One side of a 122 kg drone stands on this part, which lies in a plane leaning 11.5 degrees inward; heights here are in that plane, from the feet's axis, 24 mm above the floor. Its two upper ends enter sockets of 28.9 mm bore that reach 82 mm down from mounting plates, centred 206 mm either side of the middle and 571 mm up, leaning 19.5 degrees outward toward the feet, each with an M6 cross bolt 50 mm down; rubber shoes 84 mm long sit 272 mm either side of the middle, each on two M4 bolts 36 mm apart. Tray supports cross its middle at a height of 97 mm, stones 60 mm high may lie within 125 mm of the middle, a hard landing puts 1,200 N down and 500 N sideways on the two shoes, and we need 200 a year.

A single tube can be both legs, both feet and the link between them, with no joint near the ground. I use 28.575 mm tube with a 2 mm wall, which slides into the sockets. The legs stand 39 degrees apart, so each socket goes onto its leg before its plate is bolted to the frame.

Where a leg leaves its socket it sees 250 N × 0.507 m plus 600 N × 0.098 m, about 186 N m. Over 1,037 mm³ that is 179 MPa, so the tube has to end up in the T6 temper. The bends have a radius of 63.5 mm, only 2.2 diameters, which is tight for hard tube. It is therefore 6061 bent in the T4 temper, drilled in a jig, then aged to T6 and anodised. Annealed tube won't do, as ageing alone does not harden it.

All six bends share one radius and one plane, so one die makes them. Between toe and heel 95 mm stays straight, enough for the 84 mm shoe. The middle rises 66 mm, which leaves 74 mm over the ground for stones and 16 mm under the tray supports.

The part in build123d (millimetres):

```python
"""Gear loop, drawn lying flat: x runs along the feet from the middle, y is the height above their axis, z is square to the loop's plane."""

import math
from typing import NamedTuple
from build123d import *

ARM_Z = 634  # arm axes above the floor
BEAM_H = 82.55
LEG_PLATE_T = 9.53
GEAR_D, GEAR_WALL, GEAR_BEND_R = 28.575, 2, 63.5
GEAR_Z = 24
SPLAY = 11.5
RAKE = 19.5
RAMP = 44
TOE_Y = 408
HEEL_Y = 197
ARCH_H = 66
SHOE_Y = 272
LEG_GAP = 10
LEG_BOLT_AT = 50
SHOE_BOLT_X = 18
PITCH = {3: 0.5, 4: 0.7, 5: 0.8, 6: 1, 8: 1.25, 10: 1.5, 12: 1.75}
CLEARANCE = {3: 3.4, 4: 4.5, 5: 5.5, 6: 6.6, 8: 9, 10: 11, 12: 13}
DOWN = (0, 0, -1)
STANDING = (Align.CENTER, Align.CENTER, Align.MIN)
HANGING = (Align.CENTER, Align.CENTER, Align.MAX)
SIDES = (-1, 1)


def sin(degrees):
    return math.sin(math.radians(degrees))


def cos(degrees):
    return math.cos(math.radians(degrees))


def tan(degrees):
    return math.tan(math.radians(degrees))


def both_sides(half):
    """The points of the half at +x, then their mirror images in reverse order."""
    return [*half, *((-x, *rest) for x, *rest in reversed(half))]


class Bore(NamedTuple):
    """A hole from its mouth along a way. kind: drill, ream, tap (through) or blind tap. lead: a chamfer at both ends. sink: one at the mouth."""
    at: tuple
    way: tuple
    d: float
    depth: float
    kind: str = "drill"
    lead: float = 0
    sink: float = 0


def bores(table):
    """Cuts the holes; a blind tapped one is drilled three pitches deeper than its thread."""
    for hole in table:
        with Locations(Plane(hole.at, z_dir=hole.way)):
            Cylinder(hole.d / 2, hole.depth, align=STANDING, mode=Mode.SUBTRACT)
            if chamfered := hole.lead or hole.sink:
                Cone(hole.d / 2 + chamfered, hole.d / 2, chamfered, align=STANDING, mode=Mode.SUBTRACT)
            if hole.lead:
                with Locations((0, 0, hole.depth)):
                    Cone(hole.d / 2, hole.d / 2 + hole.lead, hole.lead, align=HANGING, mode=Mode.SUBTRACT)
            if hole.kind == "blind tap":
                Cylinder(round(hole.d - PITCH[hole.d], 1) / 2, hole.depth + 3 * PITCH[hole.d], align=STANDING, mode=Mode.SUBTRACT)


LEG_TOP = (ARM_Z - BEAM_H / 2 - LEG_PLATE_T - GEAR_Z) / cos(SPLAY)


def on_leg(down):
    """The point of a leg's axis that lies so far below the leg plate."""
    return (TOE_Y - LEG_TOP * tan(RAKE) + down * sin(RAKE), LEG_TOP - down * cos(RAKE))


LOOP_CORNERS = both_sides([on_leg(LEG_GAP), (TOE_Y, 0), (HEEL_Y, 0), (HEEL_Y - ARCH_H / tan(RAMP), ARCH_H)])
LOOP_HOLES = [*(Bore((s * on_leg(LEG_BOLT_AT)[0], on_leg(LEG_BOLT_AT)[1], GEAR_D / 2), DOWN, CLEARANCE[6], GEAR_D) for s in SIDES),
              *(Bore((s * SHOE_Y + t * SHOE_BOLT_X, GEAR_D / 2, 0), (0, -1, 0), CLEARANCE[4], GEAR_D) for s in SIDES for t in SIDES)]

with BuildPart() as loop:
    with BuildLine() as path:
        FilletPolyline(LOOP_CORNERS, radius=GEAR_BEND_R)
    with BuildSketch(Plane(path.wire() @ 0, z_dir=path.wire() % 0)):
        Circle(GEAR_D / 2)
        Circle(GEAR_D / 2 - GEAR_WALL, mode=Mode.SUBTRACT)
    sweep()
    bores(LOOP_HOLES)

result = loop.part
```
